At the input of a 5 kW, 3.2 MHz matching circuit, one conductor connects the feed rod, the load capacitor and the series coil. Datum: x from the case's centreline, y from its front face, z from the mounting plate's underside, in mm.
- Feed rod: 8 diameter, lower end face z 185 at x −68, y 56, M4 thread.
- Capacitor: lower end face z 185 at x −44, y 128, M6 thread.
- Coil: flat upright lug, outer face x −58.8, M6 bolt along x at y 39.9, z 172.
- Capacitor and coil may each sit 1 mm off; the rod is the fixed point.
- Both M6 bolts have a washer under the head, 17 in diameter and 3 thick.
- Up to about 30 A to the coil, at 0.7 kV peak to earth. Allow 1 mm of air per kV.
- The earthed side panel's inner face is at x −88.
- The coil runs at about 130 °C.
- Quantity: 400 a year.

The rod and the capacitor end at the same height, z 185, so most of the strap is a flat strip beneath them. Only the coil's lug stands upright, and a 20 mm wide tab bends down 23 mm to meet it.

The strap is 0.8 mm ETP copper, laser cut, bent, tumbled and silver plated. At 3.2 MHz the current keeps to about 0.066 / √3.2 = 0.04 mm of the surface, so thicker stock would carry no more. Thin stock also gives when the coil or capacitor sits off its place.

The hole at the rod is 4.5 mm for M4 and locates the strap. The other two are 9 mm for M6 and allow 1.5 mm in any direction; even then the 17 mm washers overlap the rim by 8.5 − 4.5 − 1.5 = 2.5 mm.

The strip is 19 mm wide and spreads to a pad 30 mm long under the capacitor. Its edge keeps 10 mm from the side panel, where 0.7 kV needs 0.7 mm. The outer corners are rounded to 5 mm.

The part in OpenSCAD (millimetres):

```openscad
// LF strap.

$fn = 96;
eps = 0.01;

CLEAR_M4 = 4.5;
DECK_Z = 325;
JACK_X = 68;
FEED_Y = 56;
CAP_X = 44;
LOAD_Y = 128;
BIG_CAP = [73, 140];
STRAP_W = 20;
STRAP_T = 0.8;  // all sheet is bent to an inner radius of its thickness
RELIEF = 2.5 * STRAP_T;
LUG_HOLE = 9;
LF_STRAP_Z = DECK_Z - BIG_CAP[1] - STRAP_T;
LF_WALL = 0.8;
LF_R = 58;
LF_PITCH = 10.5;
LF_TURNS = 16;
COMB_Y = 123;
COMB_ANGLES = [150, 30, 270];  // degrees along the winding from its start to the three combs that hold the coil; at the first, the turns are centred on COMB_Y
LF_Y = COMB_Y - ((LF_TURNS - 1) / 2 + COMB_ANGLES[0] / 360) * LF_PITCH;
LF_Z = 88;
LF_TAILS = [84, 45];
LUG_X = -LF_R - LF_WALL;
LUG_Z = LF_Z + LF_TAILS[0];
CORNER_R = 5;

x = -JACK_X - STRAP_W / 2;
y = LF_Y - STRAP_W / 2;
z = LF_STRAP_Z + STRAP_T;

function arc(c, r, from, to, n = 24) =
    [for (i = [0 : n]) let (a = from + (to - from) * i / n) c + r * [cos(a), sin(a)]];

// The flat sheet; only the corner at the bend stays sharp.
module outline() {
    offset(r = -CORNER_R) offset(r = 2 * CORNER_R) offset(delta = -CORNER_R)
        polygon([
            [x, y], [LUG_X, y], [LUG_X, LOAD_Y - 15],
            [15 - CAP_X, LOAD_Y - 15], [15 - CAP_X, LOAD_Y + 15], [x, LOAD_Y + 15]
        ]);
    translate([LUG_X - 1.5 * CORNER_R, y])
        square(1.5 * CORNER_R);
}

// Section of a square bend, with its outer corner at the origin.
module bend_section(reach, t) {
    c = [2 * t, 2 * t];
    polygon(concat(
        arc(c, 2 * t, 180, 270),
        [[RELIEF + eps, 0], [RELIEF + eps, t]],
        arc(c, t, 270, 180),
        [[t, reach], [0, reach]]
    ));
}

// The lug, bent down from the sheet, with its lower corners rounded.
module flange() {
    reach = z - LUG_Z + STRAP_W / 2;
    intersection() {
        translate([LUG_X, y, z])
            rotate([-90, 0, 0])
                mirror([1, 0, 0])
                    linear_extrude(STRAP_W)
                        bend_section(reach, STRAP_T);
        translate([LUG_X - RELIEF - 1, 0, 0])
            rotate([90, 0, 90])
                linear_extrude(RELIEF + 2)
                    hull() {
                        for (cy = [y + CORNER_R, y + STRAP_W - CORNER_R])
                            translate([cy, z - reach + CORNER_R])
                                circle(CORNER_R);
                        translate([y, z])
                            square([STRAP_W, 1]);
                    }
    }
}

difference() {
    union() {
        difference() {
            translate([0, 0, LF_STRAP_Z])
                linear_extrude(STRAP_T)
                    outline();
            // bend reliefs
            translate([LUG_X - RELIEF, y - RELIEF, LF_STRAP_Z - 1])
                cube([RELIEF + 1, STRAP_W + 2 * RELIEF, STRAP_T + 2]);
        }
        flange();
    }
    // feed
    translate([-JACK_X, FEED_Y, LF_STRAP_Z - 1])
        cylinder(d = CLEAR_M4, h = STRAP_T + 2);
    // load
    translate([-CAP_X, LOAD_Y, LF_STRAP_Z - 1])
        cylinder(d = LUG_HOLE, h = STRAP_T + 2);
    // coil
    translate([LUG_X - STRAP_T - 1, LF_Y, LUG_Z])
        rotate([0, 90, 0])
            cylinder(d = LUG_HOLE, h = STRAP_T + 2);
}
```
